A link swings between two lugs of a folded steel cage on a bicycle derailleur. This part is the pivot, and it also ties the lugs together. It is never taken out.

Along the pivot, from the rear:

- Rear lug: 1.5 mm thick, hole 4.03 mm.
- 11.7 mm between the lugs' inner faces. The link with its bush flanges fills 11.5 mm, and must not be pinched.
- Front lug: 1.5 mm thick, hole 3.0 mm, opened to 4.4 mm at its front face.
- The link's bushes have a 4 mm bore and a PTFE lining.
- Load: about 200 N across the pivot, with a swing of 17 or 18° at each shift and 45° from stop to stop.
- Wet, gritty, rarely oiled.

Quantity: 20,000 a year.

The two hole sizes allow a stepped shank. It is 3.97 mm across through the rear lug and the link, which leaves 0.03 mm in the bushes. It ends in a shoulder against the front lug's inner face. When the end is staked, the shoulder takes the blow, so the lugs stay 11.7 mm apart and the link keeps its 0.2 mm of play.

A 3 mm tenon goes on through the front lug and is spread into the 4.4 mm countersink, flush with the face. The head, 7 mm across and 1.3 mm high, is at the rear.

Even with the 200 N taken at mid-span, the bending is 200 × 11.7 / 4 = 585 N·mm, or 95 MPa in the shank. Stainless steel 304 bears that, can be staked cold, and has no plating to crack at the staked end. It is cold headed from wire, and the shank is ground for the bushes.

CAD program (CadQuery, mm):

```python
"""Short rivet."""

import cadquery as cq

LINK_W = 10.5
END_PLAY, RUNNING_PLAY = 0.1, 0.03  # the outer link holds the cage along the pins
BUSH_T = 0.5
LOWER_BUSH = (4, 3.5, 7.5)
RIVET_D = LOWER_BUSH[0]
BEYOND = BUSH_T + END_PLAY / 2  # from a link's face to what holds it
OUTER_FACES = (-LINK_W / 2, LINK_W / 2)  # rear and front
OUTER_SEAT = OUTER_FACES[1] + BEYOND
TENON_D, STAKE_D, RIVET_HEAD_D, RIVET_HEAD_H = 3, 4.4, 7, 1.3
SHEET = 1.5
LUG_ROOM = 0.05  # each top lug may lean in so far in the quench
TOP_LUGS = (-OUTER_SEAT - LUG_ROOM, OUTER_SEAT + LUG_ROOM)
SHORT_SPAN = TOP_LUGS[1] - TOP_LUGS[0]


def staked_end(z):
    return [(TENON_D / 2, z - (STAKE_D - TENON_D) / 2), (STAKE_D / 2, z), (0, z)]


def rivet_section(span, diameter=RIVET_D - RUNNING_PLAY):
    """Head and shank of a rivet, up to its shoulder; z = 0 under the head."""
    shank, shoulder = diameter / 2, span + SHEET
    return [(0, -RIVET_HEAD_H), (RIVET_HEAD_D / 2, -RIVET_HEAD_H), (RIVET_HEAD_D / 2, 0), (shank, 0), (shank, shoulder), (TENON_D / 2, shoulder)]


corners = rivet_section(SHORT_SPAN) + staked_end(SHORT_SPAN + 2 * SHEET)

result = (
    cq.Workplane("XZ")
    .polyline(corners)
    .close()
    .revolve(360, (0, 0, 0), (0, 1, 0))
    .faces("<Z")
    .edges()
    .fillet(0.9)
)
```
